A servo drive of up to 15 kg is lifted into its machine by a hoist. This part gives the hoist something to hold. Heights and widths are from the motor's axis.

- It is held by two M6 screws that also hold the motor, 35.4 mm up and 35.4 mm to each side. It lies flat on the back of a round flange 120 mm across.
- Directly behind the flange the motor is a square, 73.8 mm across. Its corners are cut back to 27.4 mm from both centre lines, and the screws stand in these corners.
- A cover in front reaches 60 mm up; the shackle's 10 mm pin must pass above it.
- Load: 300 N, shock included. The drive hangs nose down, so the pull leans up to 35 degrees toward the motor.
- Stays on the drive in dusty, sometimes wet halls.
- 3,000 a year.

All contact faces lie in one plane, so a flat piece will do: S235, 3 mm thick, laser-cut, tumbled and painted.

Two ears of 7.5 mm radius surround the 6.6 mm screw holes. They fit into the motor's cut corners with about 0.5 mm to spare. The yoke between them starts 38.5 mm up, 1.6 mm clear of the motor's top, and its outer edge follows a 58 mm radius, inside the flange's rim.

The eye is 22 mm across with a 12 mm hole, centred 72 mm up. The hole's lower edge is at 66 mm, above the cover.

The leaning pull has a sideways part of 300 x sin 35 = 172 N at the top of the hole. It bends the neck, 17 x 3 mm, on a 20 mm lever: 135 MPa. Beside the ears it twists the yoke, there 12.8 x 3 mm, with 2.8 N m: about 150 MPa. The yield is 235 MPa. Inner corners have 2 mm fillets.

CAD program (CadQuery, mm):

```python
"""Lifting lug."""

import math
import cadquery as cq

CLEARANCE = {3: 3.4, 4: 4.5, 6: 6.6, 10: 10.5}


def polar(radius, angle, about=(0, 0)):
    return about[0] + radius * math.cos(math.radians(angle)), about[1] + radius * math.sin(math.radians(angle))


BOLT_CIRCLE = 100
BOLT_POINTS = [polar(BOLT_CIRCLE / 2, 45 + 90 * k) for k in range(4)]
LUG_THICK, LUG_R, LUG_UNDER, LUG_EAR_R, LUG_NECK, EYE_Z, EYE_D, EYE_HOLE = 3, 58, 38.5, 7.5, 17, 72, 22, 12

band = (
    cq.Workplane("XY")
    .center(0, LUG_UNDER + LUG_R / 2)
    .rect(2 * BOLT_POINTS[0][0], LUG_R)
    .extrude(LUG_THICK)
)
ears = cq.Workplane("XY").pushPoints(BOLT_POINTS[:2]).circle(LUG_EAR_R).extrude(LUG_THICK)
eye = cq.Workplane("XY").center(0, EYE_Z).circle(EYE_D / 2).extrude(LUG_THICK)
neck = cq.Workplane("XY").center(0, EYE_Z - EYE_D / 2).rect(LUG_NECK, EYE_D).extrude(LUG_THICK)

lug = (
    cq.Workplane("XY")
    .circle(LUG_R)
    .extrude(LUG_THICK)
    .intersect(band)
    .union(ears)
    .union(eye)
    .union(neck)
)
lug = (
    lug.edges("|Z")
    .filter(lambda e: LUG_UNDER - 1 < e.Center().y < EYE_Z - 1)
    .fillet(2)
)
lug = (
    lug.faces(">Z")
    .workplane(origin=(0, 0, LUG_THICK))
    .pushPoints([(0, EYE_Z)])
    .hole(EYE_HOLE)
    .faces(">Z")
    .workplane(origin=(0, 0, LUG_THICK))
    .pushPoints(BOLT_POINTS[:2])
    .hole(CLEARANCE[6])
)

result = lug
```
